In a direct-drive propeller motor for a spraying drone, one part holds the stator and both shaft bearings on the motor base. Heights are from the base's top face, on the shaft axis.

- Base: 6 mm deck with a 42 mm pilot bore 2.2 mm deep and four 5.5 mm holes on a 58 mm circle, screwed from below.
- Bearings: two 6003 (17 × 35 × 10 mm), the lower from −2 to 8, the upper from 44 to 54.
- The lower bearing takes the propeller's upward pull, 490 N at most. The upper must float, on a 34.5 × 28.5 mm wave spring 2 mm high as fitted.
- A spacer 21 mm across turns between the bearings.
- Stator: 46 mm bore, 28 mm high, from 26 to 54, bonded on.
- Torque: 40 N m peak.
- Damp, chemical-laden air.
- 12,000 a year.

Every working surface is round and on one axis, so I turn the part from 6061-T6, which also carries the stator's heat down to the base.

The lower seat is 34.98 mm, a light press. Its bearing pushes up against the shoulder where the bore narrows to 30 mm, so thrust passes straight into metal. The upper seat is 35.02 mm, so that ring can slide on its wave spring. The 30 mm waist clears the turning spacer by 4.5 mm all round.

Outside, a 45.95 mm seat takes the stator and a step at 26 mm sets its height. That leaves a wall of about 5.5 mm round the upper bearing.

The foot is 70 mm across and 11 mm thick, enough for 10 mm of M5 thread. At 40 N m each of the four screws sees only 345 N across it. The threads are tapped in a jig. Anodising, with the fits masked, protects the rest.

CAD program (build123d, mm):

```python
"""Stator carrier. Z is the shaft's axis, upward; the base's top face lies at z = 34 (DECK_Z), so take 34 off each z to get the brief's heights."""

import math
from build123d import *

LEAD_IN = 0.5
RUNNING = 0.05
DECK_Z = 34
CARRIER_PCD = 58
PILOT_D = 42
BEARING_D = 35
BEARING_W = 10
BEARING_Z = (32, 78)
STATOR_BORE = 46
STATOR_Z = 60
CARRIER_FOOT = [(35, DECK_Z), (35, 45), (25, 45), (25, STATOR_Z)]
SEAT_D = BEARING_D - 0.02
FLOATING_D = BEARING_D + 0.02
WAVE_SPRING = (34.5, 28.5, 2)  # as fitted under the upper bearing, which it preloads
CARRIER_WAIST = 30


def sin(degrees):
    return math.sin(math.radians(degrees))


def tan(degrees):
    return math.tan(math.radians(degrees))


def corner(before, point, after, radius):
    """Start, middle and end of the arc that rounds a corner."""
    a, b = (before - point).normalized(), (after - point).normalized()
    half = a.get_angle(b) / 2
    return point + a * (radius / tan(half)), point + (a + b).normalized() * (radius / sin(half) - radius), point + b * (radius / tan(half))


def rounded_line(points, closed=True):
    """Lines through (x, y) or (x, y, corner radius)."""
    spots, edges = [Vector(p[0], p[1]) for p in points], []
    runs = [corner(spots[k - 1], spots[k], spots[(k + 1) % len(spots)], p[2]) if len(p) > 2 else (spots[k],) for k, p in enumerate(points)]
    for k, run in enumerate(runs):
        if (k or closed) and (run[0] - runs[k - 1][-1]).length > 1e-6:
            edges.append(Edge.make_line(runs[k - 1][-1], run[0]))
        if len(run) > 1:
            edges.append(Edge.make_three_point_arc(*run))
    return Wire(edges)


def outline(points, plane=Plane.XY, radius=None):
    """A sketch on that plane, facing along its normal."""
    points = [(*p, radius) for p in points] if radius else list(points)
    turning = sum(p[0] * q[1] - p[1] * q[0] for p, q in zip(points, points[1:] + points[:1]))
    return plane * Face(rounded_line(points if turning > 0 else points[::-1]))


def section(points):
    """Half a round piece as (radius, z) or (radius, z, chamfer), for revolving about Z."""
    spots, cut = [Vector(p[0], p[1]) for p in points], []
    for k, p in enumerate(points):
        near = (spots[k - 1], spots[(k + 1) % len(spots)])
        cut += [spots[k] + (q - spots[k]).normalized() * p[2] for q in near] if len(p) > 2 else [spots[k]]
    return outline([(p.X, p.Y) for p in cut], Plane.XZ)


WAVE_SEAT = BEARING_Z[1] - WAVE_SPRING[2]
CARRIER_PROFILE = [((PILOT_D - RUNNING) / 2, BEARING_Z[0], LEAD_IN), ((PILOT_D - RUNNING) / 2, DECK_Z), *CARRIER_FOOT,
                   ((STATOR_BORE - RUNNING) / 2, STATOR_Z), ((STATOR_BORE - RUNNING) / 2, BEARING_Z[1] + BEARING_W, LEAD_IN),
                   (FLOATING_D / 2, BEARING_Z[1] + BEARING_W, LEAD_IN), (FLOATING_D / 2, WAVE_SEAT), (CARRIER_WAIST / 2, WAVE_SEAT),
                   (CARRIER_WAIST / 2, BEARING_Z[0] + BEARING_W), (SEAT_D / 2, BEARING_Z[0] + BEARING_W), (SEAT_D / 2, BEARING_Z[0], LEAD_IN)]

with BuildPart() as carrier:
    revolve(section(CARRIER_PROFILE), Axis.Z)
    with PolarLocations(CARRIER_PCD / 2, 4, 45):
        Hole(2.5)

result = carrier.part
```
